Top cover of a steering servo: it closes the gear train, mounts the servo and steadies its shafts. Datum: centre of the case's underside, mm.

- Case: 41 × 20; lip 39.8 × 18.8 to z 15.8; shoulder z 14.7 with 0.5 cord seal, squeezed 20%.
- M2 screws from below, (±18.2, ±7.95), tips z 19.5.
- Car: 4.5 grommets on 48 × 10, slid in endways; mounting face z 16.8.
- Output (10.75, 0): bearing 10 across, z 23.35–25.85, 180 N; then a 6 shaft with 0.8 cord seal; horn above z 27.3.
- Output wheel: 17.3 across, top 21.2. Motor tower: 18.5 round about (−10.5, 0), cut to 17.8 wide, from x −18.7, top 21.3.
- Pins, 1.47: A (−13.72, 3.14) and B (−7.29, −2.03), top 25.5; C (0.55, 0), top 25.1, 120 N.
- Gears: A 6.72 across to 23.05, 3.84 to 24.65; B 13.86 to 24.55; C 13.56 to 23.1.

Splash-proof; 3,000 yearly.

One setting should cut the bearing seat and all three pin seats, since their spacing sets the gear meshes. So the cover is milled from 6061-T6, tapped and anodised.

- The gear room is 18.3 mm wide and leaves 0.85 mm side walls. Its general ceiling is at z 23.2; gear C has a shallow bay to z 23.4, gears A and B deeper ones to z 24.95.
- B's bay is 14.05 mm across. It cannot be much wider, because C's pin seat is only 0.3 mm away.
- Small bosses round the pins stop each gear with 0.1 mm of end float.
- The bearing seat ends at z 25.95, so a flat top at z 26 would leave 0.05 mm over it. A 13 mm crown to z 27 covers the bearing and holds the shaft seal, and still clears the horn by 0.3 mm.
- Ears 2.5 mm thick carry the open holes.
- The threads start at z 15.8, so each screw engages 3.7 mm.

The model, in build123d:

```python
"""Top cover."""

from collections import namedtuple
from math import acos, atan2, cos, degrees, dist, radians, sin, tan
from build123d import *

LENGTH, WIDTH, HEIGHT, CORNER_R = 41, 20, 26, 1.8
EDGE = 0.15  # broken edges
WALL_TOP = 14.7
DECK = 15.8
LIP_INSET, LIP_PLAY = 0.6, 0.04
SEAL_GAP = 0.4
SCREW_X = 18.2
SCREW_Y = 7.95
MOTOR_X = -10.5
ROOF = 21.3
Gear = namedtuple("Gear", "module teeth shift backlash pressure_angle", defaults=(0, 20))
BACKLASH = 0.02  # all of it is cut into the wheels
MOTOR_PINION = Gear(0.3, 9, 0.3)
WHEEL_1 = Gear(0.3, 21, -0.3, BACKLASH)
PINION_1 = Gear(0.3, 10, 0.4)
WHEEL_2 = Gear(0.3, 45, -0.4, BACKLASH)
PINION_2 = Gear(0.3, 10, 0.4)
WHEEL_3 = Gear(0.3, 44, -0.4, BACKLASH)
PINION_3 = Gear(0.4, 9, 0.35)
OUTPUT_WHEEL = Gear(0.4, 42, -0.35, BACKLASH)
OUTPUT_X = 10.75
GEAR_2_BEARING = 194.5  # direction from gear 3 to gear 2
COLLAR_HEIGHT = 0.3
THRUST_D, THRUST_HEIGHT, END_FLOAT = 2.4, 0.2, 0.1  # bosses round the pins in the top cover
PINION_1_LENGTH, PINION_2_LENGTH, PINION_3_LENGTH = 3.05, 2.95, 7
Bearing = namedtuple("Bearing", "bore d width inner_ring_d outer_ring_bore ball_d balls")
UPPER_BEARING = Bearing(6, 10, 2.5, 6.9, 8.9, 1.2, 10)  # MR106, open
COVER_SEAT_D = UPPER_BEARING.d + 0.02
UPPER_BEARING_Z = 23.35
EARS_LENGTH, EAR_BOTTOM, EAR_THICK = 54.6, 16.8, 2.5
MOUNT_X, MOUNT_Y, MOUNT_HOLE, MOUNT_SLOT = 24, 5, 4.5, 2.6
TOP_CHAMFER, CROWN_D, CROWN_TOP = 0.7, 13, 27  # the spline stands 4.3 out, so a horn with a 4 deep socket clears the crown
GEAR_ROOM_HALF, GEAR_ROOM_START, GEAR_ROOM_END = 9.15, -19.4, 19.7
GEAR_ROOM_MOTOR_R, GEAR_ROOM_OUTPUT_R = 7.8, 9
BAY_CEILING, WHEEL_BAY_D, PINION_BAY_D = 24.95, 14.05, 6.8  # a wider wheel bay would break into pin C's seat
SEAL_BORE_D, SEAL_BORE_TOP, SHAFT_HOLE_D = 7.35, 26.7, 6.2
SEAL_LEAD_IN, SEAL_LEAD_ANGLE = 0.3, 30  # eases the greased O-ring into its bore
PIN_SEAT_D, PIN_SEAT_TOP = 1.52, 25.6  # 1.51 once anodised: the cover carries the pins' upper ends
CASE_THREAD, CASE_THREAD_DEPTH, CASE_DRILL, CASE_DRILL_DEPTH = 2, 4.5, 1.6, 5.7
DRILL_POINT = 0.3  # height of a 118 degree point, in diameters
UP = (Align.CENTER, Align.CENTER, Align.MIN)
DOWN = (Align.CENTER, Align.CENTER, Align.MAX)


def polar(radius, angle, about=(0, 0)):
    return about[0] + radius * cos(radians(angle)), about[1] + radius * sin(radians(angle))


def direction(start, end):
    return degrees(atan2(end[1] - start[1], end[0] - start[0]))


def centres(pinion, wheel):
    return pinion.module * (pinion.teeth + wheel.teeth) / 2


MOTOR_AT, OUTPUT_AT = (MOTOR_X, 0), (OUTPUT_X, 0)
GEAR_3_AT = (OUTPUT_X - centres(PINION_3, OUTPUT_WHEEL), 0)
GEAR_2_AT = polar(centres(PINION_2, WHEEL_3), GEAR_2_BEARING, GEAR_3_AT)
FIRST, SECOND, ACROSS = centres(MOTOR_PINION, WHEEL_1), centres(PINION_1, WHEEL_2), dist(MOTOR_AT, GEAR_2_AT)
GEAR_1_AT = polar(FIRST, direction(MOTOR_AT, GEAR_2_AT) + degrees(acos((FIRST**2 + ACROSS**2 - SECOND**2) / (2 * FIRST * ACROSS))), MOTOR_AT)
CASE_SCREWS = [(x, y) for x in (-SCREW_X, SCREW_X) for y in (-SCREW_Y, SCREW_Y)]
MOUNT_HOLES = [(x, y) for x in (-MOUNT_X, MOUNT_X) for y in (-MOUNT_Y, MOUNT_Y)]
SEAL_FLARE = SEAL_LEAD_IN * tan(radians(SEAL_LEAD_ANGLE))
ROOF_THRUST, DECK_THRUST = ROOF + COLLAR_HEIGHT, DECK + COLLAR_HEIGHT
GEAR_1_TOP, GEAR_2_TOP, GEAR_3_TOP = ROOF_THRUST + PINION_1_LENGTH, ROOF_THRUST + PINION_2_LENGTH, DECK_THRUST + PINION_3_LENGTH
GEAR_CEILING = GEAR_3_TOP + END_FLOAT
UPPER_BEARING_TOP = UPPER_BEARING_Z + UPPER_BEARING.width
COVER_SEAT_TOP = UPPER_BEARING_TOP + END_FLOAT  # the case screws put no load on the bearings
TOP_RIM = WALL_TOP + SEAL_GAP


def case_outline(inset=0):
    with BuildSketch() as outline:
        RectangleRounded(LENGTH - 2 * inset, WIDTH - 2 * inset, CORNER_R - inset)
    return outline.sketch


def gear_room_outline():
    with BuildSketch() as outline:
        with Locations((GEAR_ROOM_START, 0)):
            Rectangle(GEAR_ROOM_END - GEAR_ROOM_START, 2 * GEAR_ROOM_HALF, align=(Align.MIN, Align.CENTER))
        fillet(outline.vertices().group_by(Axis.X)[0], GEAR_ROOM_MOTOR_R)
        fillet(outline.vertices().group_by(Axis.X)[-1], GEAR_ROOM_OUTPUT_R)
    return outline.sketch


def ears_outline():
    with BuildSketch() as outline:
        RectangleRounded(EARS_LENGTH, WIDTH, CORNER_R)
    return outline.sketch


def drilled(d, depth, thread=0, thread_depth=0):
    """What a drill and a tap take out of a blind hole that starts at z = 0 and goes up."""
    with BuildPart() as hole:
        Cylinder(d / 2, depth, align=UP)
        with Locations((0, 0, depth)):
            Cone(d / 2, 0, DRILL_POINT * d, align=UP)
        if thread:
            Cylinder(thread / 2, thread_depth, align=UP)
    return hole.part


def level(outline, z):
    return Pos(Z=z) * outline


def rim(part, z):
    """The outer edges of the faces that lie at that height."""
    faces = part.faces().filter_by(Plane.XY).filter_by_position(Axis.Z, z - 0.001, z + 0.001)
    return [edge for face in faces for edge in face.outer_wire().edges()]


wall, rebate, ears, room = case_outline(), case_outline(LIP_INSET - LIP_PLAY), ears_outline(), gear_room_outline()
thread = drilled(CASE_DRILL, CASE_DRILL_DEPTH, CASE_THREAD, CASE_THREAD_DEPTH)
with BuildPart() as cover:
    extrude(level(wall, TOP_RIM), HEIGHT - TOP_RIM)
    chamfer(rim(cover, HEIGHT), TOP_CHAMFER)
    chamfer(rim(cover, TOP_RIM), EDGE)
    extrude(level(ears, EAR_BOTTOM), EAR_THICK)
    with Locations(*MOUNT_HOLES):
        Hole(MOUNT_HOLE / 2)
    with BuildSketch(Plane.XY.offset(EAR_BOTTOM)):
        with GridLocations(EARS_LENGTH, 2 * MOUNT_Y, 2, 2):
            Rectangle(EARS_LENGTH - 2 * MOUNT_X, MOUNT_SLOT)
    extrude(amount=EAR_THICK, mode=Mode.SUBTRACT)
    with Locations((*OUTPUT_AT, HEIGHT)):
        Cylinder(CROWN_D / 2, CROWN_TOP - HEIGHT, align=UP)
    chamfer(rim(cover, CROWN_TOP), TOP_CHAMFER)
    # Rebate for the deck's lip, and the room of the gears
    extrude(level(rebate, TOP_RIM), DECK - TOP_RIM, mode=Mode.SUBTRACT)
    extrude(level(room, DECK), GEAR_CEILING - DECK, mode=Mode.SUBTRACT)
    # Over each gear a bay, with a boss that takes its end thrust
    for place, bay, ceiling, top in ((GEAR_3_AT, WHEEL_BAY_D, GEAR_CEILING + THRUST_HEIGHT, GEAR_3_TOP), (GEAR_2_AT, WHEEL_BAY_D, BAY_CEILING, GEAR_2_TOP), (GEAR_1_AT, PINION_BAY_D, BAY_CEILING, GEAR_1_TOP)):
        with Locations((*place, ceiling)):
            Cylinder(bay / 2, ceiling - GEAR_CEILING, align=DOWN, mode=Mode.SUBTRACT)
            Cylinder(THRUST_D / 2, ceiling - top - END_FLOAT, align=DOWN)
    # Seats of the three pins, the upper bearing and the shaft seal
    with Locations(*[(*place, PIN_SEAT_TOP) for place in (GEAR_1_AT, GEAR_2_AT, GEAR_3_AT)]):
        Cylinder(PIN_SEAT_D / 2, PIN_SEAT_TOP - DECK, align=DOWN, mode=Mode.SUBTRACT)
    with Locations((*OUTPUT_AT, GEAR_CEILING)):
        for d, top in ((COVER_SEAT_D, COVER_SEAT_TOP), (SEAL_BORE_D, SEAL_BORE_TOP), (SHAFT_HOLE_D, CROWN_TOP)):
            Cylinder(d / 2, top - GEAR_CEILING, align=UP, mode=Mode.SUBTRACT)
        Cone(COVER_SEAT_D / 2 + 2 * EDGE, COVER_SEAT_D / 2, 2 * EDGE, align=UP, mode=Mode.SUBTRACT)
    with Locations((*OUTPUT_AT, COVER_SEAT_TOP)):
        Cone(SEAL_BORE_D / 2 + SEAL_FLARE, SEAL_BORE_D / 2, SEAL_LEAD_IN, align=UP, mode=Mode.SUBTRACT)
    with Locations(*[(*place, DECK) for place in CASE_SCREWS]):
        add(thread, mode=Mode.SUBTRACT)

result = cover.part
```
